Closing the underside of a drone's motor arm is half of this part's job; the other half is to stand the aircraft on the ground. Take the arm's hinge axis as x = 0 and the cover's lowest allowed face along the arm as z = 0. The arm's open edge lies at z = 2.8. Its bar is 12.4 mm wide, and it ends in a pod of 12.9 mm radius round the motor's axis at x = 111, y = 1.1. Bosses for 1.7 mm screws stand at x = 34, 86 and 120. The arm's own hinge hub, 6.4 mm across, comes down through the cover at x = 0 to z = −0.1, where it meets its seat on the frame, and a 4 mm signal light looks down at x = 72. The ground is at z = −46.2. A printed antenna, 30 × 3.6 × 0.8 mm, needs a place well below the arm, and cooling air must leave the pod. At worst the aircraft's whole weight, 5.2 N, lands on this one support and slides. The yearly need is 50,000.

The antenna and the landing support both want to be below the motor, so one hollow leg serves both. Nylon with 30% glass is tough enough for landings and, unlike metal or carbon fibre, lets radio waves through.

The leg is 14 × 10 mm at the top and tapers 2.6° a side, which also frees it from the mould. Its 1.1 mm walls are cored from above and closed at the foot.

A sliding landing, with half the weight as friction, pushes 2.6 N sideways at 46 mm: 0.12 N·m that tries to peel the cover off. The screw at x = 120 stands 10 mm from the leg's middle and holds it there.

The rest is a shallow tray with a 1.1 mm floor and edges sloping 22°. Short lips locate it inside the arm, and wells sink the screw heads. Holes clear the hinge hub and the light, and two slots let the pod's air out.

The model, in CadQuery:

```python
"""Front right cover."""

import math
import cadquery as cq

WALL = 1.2
CLEAR, HEAD_ROOM = 2.0, 3.6  # for 1.7 mm thread-forming screws
WEB = 1.2
ARM_W = 12.4
ARM_PART = 2.8
COVER_T = 1.1
COVER_SLOPE = 22
KNUCKLE_R, HUB_D = 7.3, 6.6
POD_R = 12.9
ARM_SCREW_XS = (34, 86)
ARM_LIGHT_X = 72
POD_VENT_R, POD_VENT_L, POD_VENT_W = 8.7, 6, 2.4
LEG_X, LEG_L, LEG_W, LEG_TAPER, LEG_SCREW_X = -1, 14, 10, 2.6, 9  # from the motor's axis
# crank: the bar's offset from the hinge; neck: where its inner side reaches the bar
ARM_Z, ARM_LENGTH, ARM_CRANK, ARM_NECK = 46.2, 111, 1.1, 28
LAMP_D = 4


def polar(r, degrees, origin=(0, 0)):
    return origin[0] + r * math.cos(math.radians(degrees)), origin[1] + r * math.sin(math.radians(degrees))


def oblong(length, width, radius):
    return cq.Sketch().rect(length, width).vertices().fillet(radius)


def post(x, y, z0, z1, d, taper=0):
    """A round post, d across at z0."""
    height = abs(z1 - z0)
    end_r = d / 2 - height * math.tan(math.radians(taper))
    return cq.Workplane(obj=cq.Solid.makeCone(d / 2, end_r, height, cq.Vector(x, y, z0), cq.Vector(0, 0, z1 - z0)))


def neck_angle():
    """The direction of the neck's inner side, which touches the knuckle."""
    y = ARM_CRANK - ARM_W / 2
    return math.degrees(math.atan2(y, ARM_NECK) + math.asin(KNUCKLE_R / math.hypot(ARM_NECK, y)))


def arm_body(z1, inset=0):
    """The arm's plan at ARM_PART, drawn down to z1 with sides that lean in."""
    r, inner = KNUCKLE_R - inset, neck_angle()
    low, high = ARM_CRANK - ARM_W / 2 + inset, ARM_CRANK + ARM_W / 2 - inset
    touch = polar(r, inner - 90)
    plane = cq.Workplane("XY", origin=(0, 0, ARM_PART))

    # Knuckle and neck, which ends inside the bar
    neck = (
        plane.moveTo(0, r)
        .threePointArc((-r, 0), touch)
        .lineTo(*polar(ARM_LENGTH / 2, inner, touch))
        .lineTo(ARM_LENGTH / 2, high)
        .close()
        .extrude(z1 - ARM_PART, taper=COVER_SLOPE)
    )
    # Bar, from inside the neck to the motor's axis
    start = ARM_NECK - 8
    bar = (
        plane.center((start + ARM_LENGTH) / 2, (low + high) / 2)
        .rect(ARM_LENGTH - start, high - low)
        .extrude(z1 - ARM_PART, taper=COVER_SLOPE)
    )
    pod = post(ARM_LENGTH, ARM_CRANK, ARM_PART, z1, 2 * (POD_R - inset), COVER_SLOPE)
    return neck.union(bar).union(pod)


def leg(inset=0):
    """The front arm's landing leg, which houses an antenna."""
    z0, z1 = COVER_T / 2 + inset, inset - ARM_Z
    return (
        cq.Workplane("XY", origin=(ARM_LENGTH + LEG_X, ARM_CRANK, z0))
        .placeSketch(oblong(LEG_L - 2 * inset, LEG_W - 2 * inset, 4 - inset))
        .extrude(z1 - z0, taper=LEG_TAPER)
    )


first, last = ARM_SCREW_XS
lip = ARM_W / 2 - WALL - 0.55
# Along the arm, and a third beyond the leg
screws = [(x, ARM_CRANK) for x in (*ARM_SCREW_XS, ARM_LENGTH + LEG_SCREW_X)]

cover = arm_body(0).cut(arm_body(COVER_T, WALL))
cover = cover.union(leg()).cut(leg(COVER_T))

# Lips that locate it in the arm, and screw wells
lips = (
    cq.Workplane("XY", origin=(0, 0, 0.6))
    .pushPoints([(x, ARM_CRANK + side * lip) for x in (first + 12, last - 26) for side in (1, -1)])
    .rect(10, 0.9)
    .extrude(ARM_PART + 0.8 - 0.6)
)
cover = cover.union(lips)
for x, y in screws:
    cover = cover.union(post(x, y, ARM_PART, 0.5, HEAD_ROOM + 1.8, -3))
for top, d in ((ARM_PART - WEB, HEAD_ROOM), (ARM_PART, CLEAR)):
    cover = cover.cut(cq.Workplane("XY").pushPoints(screws).circle(d / 2).extrude(top))

cover = cover.cut(cq.Workplane("XY").circle((HUB_D + 0.2) / 2).extrude(COVER_T))
cover = cover.cut(cq.Workplane("XY").center(ARM_LIGHT_X, ARM_CRANK).circle((LAMP_D + 0.1) / 2).extrude(COVER_T))

# Air passes through the motor, the pod's deck and the cover.
for side in (-1, 1):
    vent = (
        cq.Workplane("XY", origin=(ARM_LENGTH, ARM_CRANK + side * POD_VENT_R, 0))
        .placeSketch(oblong(POD_VENT_L, POD_VENT_W, 1))
        .extrude(COVER_T)
    )
    cover = cover.cut(vent)

result = cover
```
